This door closes an electrical cabinet that stands beside a wet stone saw.

Datum: bottom centre of the cabinet's front edge; y to the right as seen from outside, z up, x outward.

- The cabinet's front is 950 mm wide and 1000 mm high, edged by a 30 mm lip with 5 mm foam.
- Two lugs, 25 mm wide, stand outside the left edge and stop the door at x = 3.5. Each has an M8 thread at y = -487.5, z = 200 and 800.
- Two hinges on the right open 180°. Their M5 screws enter the door at y = 433, 12 mm above and below z = 200 and 800. Their knuckles begin at y = 483.
- An earth wire ends on an M6 stud at y = 380, z = 430.
- Splashes from outside; opened for service only.
- 60 a year.

Splashes should run past the foam, not stand against it, so the door is a shallow tray that overlaps the cabinet on all four sides. It is 2 mm DC01, laser-cut, bent and powder-coated.

Outside it measures 987 × 1012 mm. The extra width on the left takes in the lugs, and on the right the edge ends at y = 481, 2 mm short of the hinge knuckles. The sides are 18 mm deep and reach 12.5 mm back over the cabinet. They also stiffen the panel between its two screws. The corners stay open, which saves welding.

The lugs stop the inner face at 3.5 mm, so the 5 mm foam is squeezed by 30 % and no more.

Two millimetres is too thin to tap, so the hinge holes take clinch nuts and the earth stud is pressed in, with bare metal round it. The M8 screws have 10 mm holes.

The model, in build123d:

```python
"""Cabinet door. The origin is at the foot of the cabinet's back, 380 mm behind the brief's datum; the axes point the same way."""

from functools import cache
from typing import NamedTuple
from build123d import *

X, Y, Z = Vector(1, 0, 0), Vector(0, 1, 0), Vector(0, 0, 1)
CUT = Mode.SUBTRACT
BOTH = (-1, 1)
SHEET = 2
THICK_SHEET = 3
CABINET_D = 380
CABINET_W = 950
CABINET_H = 1000
SPACER_L = 19
DOOR_GAP = 3.5
DOOR_LAP = 6
DOOR_FLANGE = 16
DOOR_LUG = (25, 25, 40)
GEAR_PLATE_X = SHEET + SPACER_L + THICK_SHEET
HINGE_ZS = (200, 800)
CAP = "ISO4762"
CLEARANCE = {3: 3.4, 4: 4.5, 5: 5.5, 6: 6.6, 8: 9, 10: 11, 12: 13.5, 16: 17.5, 20: 22}
CLINCH_D, STUD_D, STUD_L = 6.4, 6, 12  # shank of a self-clinching nut M5; self-clinching stud


def moved(place, point):
    return (place * Pos(point)).position


def turned_by(place, way):
    return moved(place, way) - place.position


def pointing(at, way):
    """A place at a point, with its z along a way."""
    return Plane(origin=at, x_dir=Y if abs(way.X) > 0.9 else X, z_dir=way).location


class Screws(NamedTuple):
    """Screws of one size: the way they are driven, and the points at which their heads bear."""
    kind: str
    d: int
    length: int
    way: Vector
    seats: list

    def at(self, *places):
        return self._replace(way=turned_by(places[0], self.way), seats=[moved(p, s) for p in places for s in self.seats])


DOOR_SCREW = Screws(CAP, 8, 12, -X, [(DOOR_GAP + SHEET, -DOOR_LUG[1] / 2, 0)])
HINGE_SCREWS = [Screws(CAP, 5, 10, -Y, [(-48, 4, s * 25) for s in BOTH]), Screws(CAP, 5, 10, -X, [(DOOR_GAP + SHEET + 4, -42, s * 12) for s in BOTH])]


def sketch_plane(axis, at):
    """Sketches read (y, z) across X, (x, z) across Y and (x, y) across Z."""
    return Plane.YZ.offset(at) if axis == X else Plane.XZ.offset(-at) if axis == Y else Plane.XY.offset(at)


def outline(plane, corners):
    """A closed sketch through corners (u, v) or (u, v, radius)."""
    with BuildSketch(plane) as sketch:
        Polygon(*[c[:2] for c in corners], align=None)
        for u, v, radius in [c for c in corners if len(c) == 3 and c[2]]:
            fillet(sketch.vertices().sort_by_distance((u, v, 0))[0], radius)
    return sketch.sketch


def pad(axis, ends, corners, mode=Mode.ADD):
    extrude(outline(sketch_plane(axis, min(ends)), corners), abs(ends[1] - ends[0]), dir=axis, mode=mode)


def fold(axis, ends, path, t, radius=None):
    """Sheet of thickness t that lies left of a path and is bent at each of its corners."""
    radius, points = radius or 1.5 * t, [Vector(p) for p in path]
    lefts = [Z.cross(b - a).normalized() for a, b in zip(points, points[1:])]
    near, far = [], []
    for p, a, b in zip(points, [lefts[0], *lefts], [*lefts, lefts[-1]]):
        turn, q = a.cross(b).Z, p + (a + b) * (t / (1 + a.dot(b)))
        bent = abs(turn) > 1e-6
        near.append((p.X, p.Y, bent * (radius + t * (turn > 0))))
        far.append((q.X, q.Y, bent * (radius + t * (turn < 0))))
    pad(axis, ends, near + far[::-1])


def screw_holes(screws, d, start, end):
    with Locations(*[pointing(Vector(s) + screws.way * ((start + end) / 2), screws.way) for s in screws.seats]):
        Cylinder(d / 2, end - start, mode=CUT)


def clear(screws, more=0):
    screw_holes(screws, CLEARANCE[screws.d] + more, 0, screws.length)


def clinch_holes(screws):
    screw_holes(screws, CLINCH_D, 0, screws.length)


HINGES_AT, DOOR_LUGS_AT = ([Pos(CABINET_D, s * CABINET_W / 2, z) for z in HINGE_ZS] for s in (1, -1))
EARTH_STUDS = {
    "gear plate": pointing((GEAR_PLATE_X - THICK_SHEET, 370, 230), X),
    "shell": pointing((320, CABINET_W / 2, 430), -Y),
    "door": pointing((CABINET_D + DOOR_GAP + SHEET, 380, 430), -X),
}


def stud_hole(name):
    with Locations(EARTH_STUDS[name]):
        Cylinder(STUD_D / 2, STUD_L, mode=CUT)


@cache
def make_cabinet_door():
    back, face = CABINET_D + DOOR_GAP - DOOR_FLANGE, CABINET_D + DOOR_GAP + SHEET
    left, right, low, high = -CABINET_W / 2 - DOOR_LUG[1] - DOOR_LAP, CABINET_W / 2 + DOOR_LAP, -DOOR_LAP, CABINET_H + DOOR_LAP
    with BuildPart() as p:
        fold(Y, (left + DOOR_LAP, right - DOOR_LAP), [(back, low), (face, low), (face, high), (back, high)], SHEET)
        fold(Z, (0, CABINET_H), [(back, left), (face, left), (face, right), (back, right)], SHEET)
        clear(DOOR_SCREW.at(*DOOR_LUGS_AT), 1)
        clinch_holes(HINGE_SCREWS[1].at(*HINGES_AT))
        stud_hole("door")
    return p.part


result = make_cabinet_door()
```
